A small indoor camera car needs a white cover over its running gear that also seats its head. With z from the floor, x from the centre plane and y rearward from the head's axis, it rests on chassis walls at z 34.4, whose faces are there at x ±19.73 and ±21.5, and the head's bowl, a sphere of 45.3 mm radius about z 61.5, stands on it at z 36. Four screws at x ±21.5, y -19 and 26.3 pass from bowl to chassis, and a camera drum 36 mm wide dips through between them; the tracks below fill x ±24.8 to ±50.8 with radii of 16.5 mm at the middle, crowned down to 14.3 mm at the edges, about y -28 and 39, z 16.5, and side plates 2.4 mm thick, with faces at x ±55.3, close the flanks above z 12.5 with elliptic ends of 14.6 x 21.6 mm half axes about y -26.3, z 9 and y 39.5, z 13.6. The chassis walls end in front in a round of 12.3 mm radius about y -28, z 16.5, and behind at y 50, up to z 29.5. We need 50,000 a year.

The head's screws already pass through, so I let them clamp this cover between bowl and chassis and give it no screws of its own. It is one ABS moulding with 1.8 mm walls and a 1.6 mm deck.

Two capsule-shaped fenders clear the tracks, and a flat deck joins them. Their flat sides lean in by 0.6°, and every opening in the sides is an arch that is open at the bottom. The tool can therefore part along the rim, with steps at the arches, and needs no slides.

The deck's opening is 37.6 mm wide, 0.8 mm more than the drum on each side. A spherical hollow in the fenders takes the bowl with 0.15 mm of room. Two pegs on the deck place the bowl, and four short ribs beneath centre the cover between the chassis walls. The side arches leave the plates 0.15 mm all round.

The model, in CadQuery:

```python
"""Body."""

from math import cos, radians, sin, tan
import cadquery as cq

DRAFT = 0.6
WALL = 1.8
CLEAR_R = 1.15
BALL_Z = 63
BOWL_R, BOWL_DROP = 45.3, 1.5  # the bowl is a sphere about a slightly lower centre
SLOT_X = 18.8  # the way for the camera drum through bowl and deck
BOWL_FLOOR = 1.7
FENDER_X, FENDER_FRONT, FENDER_Z, FENDER_LENGTH = 36.4, -26.3, 8, 66  # the front end's centre, and the distance to the rear one
FENDER_W, FENDER_R, FENDER_H, FENDER_RAKE, FENDER_LEAN = 26.6, 24.5, 37.5, 4, 6  # half axes across, along and up; angles
FENDER_IN, FENDER_OUT, FENDER_RIM = 18.5, 55.6, 12.5
DECK_Z, DECK_T, DECK_X = 36, 1.6, 28
FASCIA_Y, FASCIA_Z = -38.4, 29.6
TAIL_Y = 50
ARCH_Y, ARCH_Z = 14.6, 21.6  # half axes of the side plate's ends
HEAD_SCREWS = [(s * 21.5, y) for s in (-1, 1) for y in (-19, 26.3)]  # a driver reaches them past the drum
HEAD_PEGS = [(-27.5, -14), (27.5, -14)]
AXLE_Z = 16.5
FRONT_Y = -28
SIDE_X, SIDE_R = 21.5, 12.3
SLOPE = tan(radians(DRAFT))
SIDE_IN = SIDE_X - 2


def block(x0, x1, y0, y1, z0, z1):
    return cq.Workplane(origin=(x0, y0, z0)).box(x1 - x0, y1 - y0, z1 - z0, centered=False)


def bowl(radius, level):
    """The bowl's sphere above a level."""
    sphere = cq.Workplane().sphere(radius).rotate((0, 0, 0), (0, 0, 1), 90)
    return sphere.translate((0, 0, BALL_Z - BOWL_DROP)).intersect(block(-60, 60, -60, 60, level, 70))


def on_circle(radius, angle, centre=(0, 0)):
    return (centre[0] + radius * cos(radians(angle)), centre[1] + radius * sin(radians(angle)))


FENDER_PLACE = (
    cq.Location((FENDER_X, FENDER_FRONT, FENDER_Z))
    * cq.Location((0, 0, 0), (1, 0, 0), FENDER_RAKE)
    * cq.Location((0, 0, 0), (0, 1, 0), -FENDER_LEAN)
)


def fender_form(inset):
    """A capsule of elliptic section that rises toward the rear and leans inward, between two flat sides."""
    radius = FENDER_R - inset
    half_ball = (
        cq.Workplane("XZ")
        .moveTo(radius, 0)
        .threePointArc((0, radius), (-radius, 0))
        .close()
        .revolve(180, (0, 0, 0), (1, 0, 0))
    )
    sx, sy, sz = ((half - inset) / radius for half in (FENDER_W, FENDER_R, FENDER_H))
    stretch = cq.Matrix([[sx, 0, 0, 0], [0, sy, 0, 0], [0, 0, sz, 0]])
    end = cq.Workplane(obj=half_ball.val().transformGeometry(stretch))

    capsule = end
    for face in end.faces(">Y").vals():
        capsule = capsule.union(cq.Workplane(obj=cq.Solid.extrudeLinear(face, cq.Vector(0, FENDER_LENGTH, 0))))
    capsule = capsule.union(end.rotate((0, 0, 0), (0, 0, 1), 180).translate((0, FENDER_LENGTH, 0)))

    inner, outer, lean = FENDER_IN + inset, FENDER_OUT - inset, 45 * SLOPE
    sides = (
        cq.Workplane("XZ", origin=(0, -70, 0))
        .polyline([(inner, FENDER_RIM), (outer, FENDER_RIM), (outer - lean, FENDER_RIM + 45), (inner + lean, FENDER_RIM + 45)])
        .close()
        .extrude(-150)
    )
    return cq.Workplane(obj=capsule.val().moved(FENDER_PLACE)).intersect(sides)


def side_outline(grow):
    """The side plate's outline: two elliptic ends on the fender's raked axis."""
    rake = cq.Location((FENDER_FRONT, FENDER_Z + 1, 0), (0, 0, 1), FENDER_RAKE)
    return (
        cq.Sketch()
        .push([rake, rake * cq.Location((FENDER_LENGTH, 0, 0))])
        .ellipse(ARCH_Y + grow, ARCH_Z + grow)
        .reset()
        .push([rake * cq.Location((FENDER_LENGTH / 2, 0, 0))])
        .rect(FENDER_LENGTH, 2 * (ARCH_Z + grow))
        .reset()
        .clean()
    )


def chassis_arch(start, end):
    """The room for the ends of the chassis wall."""
    front, top, back = (on_circle(SIDE_R + 0.15, angle, (FRONT_Y, AXLE_Z)) for angle in (179, 90, 1))
    return (
        cq.Workplane("YZ", origin=(start, 0, 0))
        .moveTo(*front)
        .threePointArc(top, back)
        .lineTo(back[0] + 0.1, 10)
        .lineTo(front[0] - 0.1, 10)
        .close()
        .polyline([(40, 10), (TAIL_Y + 0.45, 10), (TAIL_Y + 0.25, FASCIA_Z), (40, FASCIA_Z)])
        .close()
        .extrude(end - start)
    )


def body_room():
    """What the right half of the body encloses."""
    under_deck = (
        cq.Workplane("YZ")
        .polyline([
            (FASCIA_Y + WALL - 0.2, FENDER_RIM),
            (TAIL_Y - WALL + 0.3, FENDER_RIM),
            (TAIL_Y - WALL, DECK_Z - DECK_T),
            (FASCIA_Y + WALL, DECK_Z - DECK_T),
        ])
        .close()
        .extrude(DECK_X - WALL)
    )
    return fender_form(WALL).union(under_deck).cut(bowl(BOWL_R + 0.15 + WALL, DECK_Z - DECK_T))


def make_body():
    deck = (
        cq.Workplane("YZ")
        .polyline([(FASCIA_Y - 0.2, 18), (TAIL_Y + 0.2, 18), (TAIL_Y, DECK_Z), (FASCIA_Y, DECK_Z)])
        .close()
        .extrude(DECK_X)
        .edges("|X and >Z")
        .fillet(0.8)
        .cut(block(-1, FENDER_IN + 0.3, -60, 60, 10, FASCIA_Z))
    )
    half = fender_form(0).union(deck).cut(body_room()).cut(bowl(BOWL_R + 0.15, DECK_Z))
    # Arches for the side plate and for the chassis wall
    side_arch = cq.Workplane("YZ", origin=(FENDER_OUT - 2.6, 0, 0)).placeSketch(side_outline(0.15)).extrude(3.6)
    half = half.cut(side_arch).cut(chassis_arch(FENDER_IN - 1, SIDE_X + 0.3))

    opening = cq.Workplane(obj=cq.Solid.makeCone(34.4, 34.5, DECK_Z + 1 - 30, cq.Vector(0, 0, 30))).intersect(
        block(-SLOT_X, SLOT_X, -60, 60, 30, DECK_Z + 1)
    )
    screws = cq.Workplane(origin=(0, 0, DECK_Z - DECK_T)).pushPoints(HEAD_SCREWS).circle(CLEAR_R).extrude(DECK_T)
    body = half.union(half.mirror("YZ")).cut(opening).cut(screws)
    for x, y in HEAD_PEGS:
        body = body.union(cq.Workplane(obj=cq.Solid.makeCone(1.25, 1.1, BOWL_FLOOR, cq.Vector(x, y, DECK_Z))))
    # ribs that centre it between the chassis walls
    ribs = (
        cq.Workplane("YX", origin=(0, 0, DECK_Z - DECK_T))
        .pushPoints([(y, side * (SIDE_IN - 0.6)) for side in (-1, 1) for y in (-32.5, 43)])
        .rect(5, 1.4)
        .extrude(2.5, taper=2)
    )
    return body.union(ribs)


result = make_body()
```
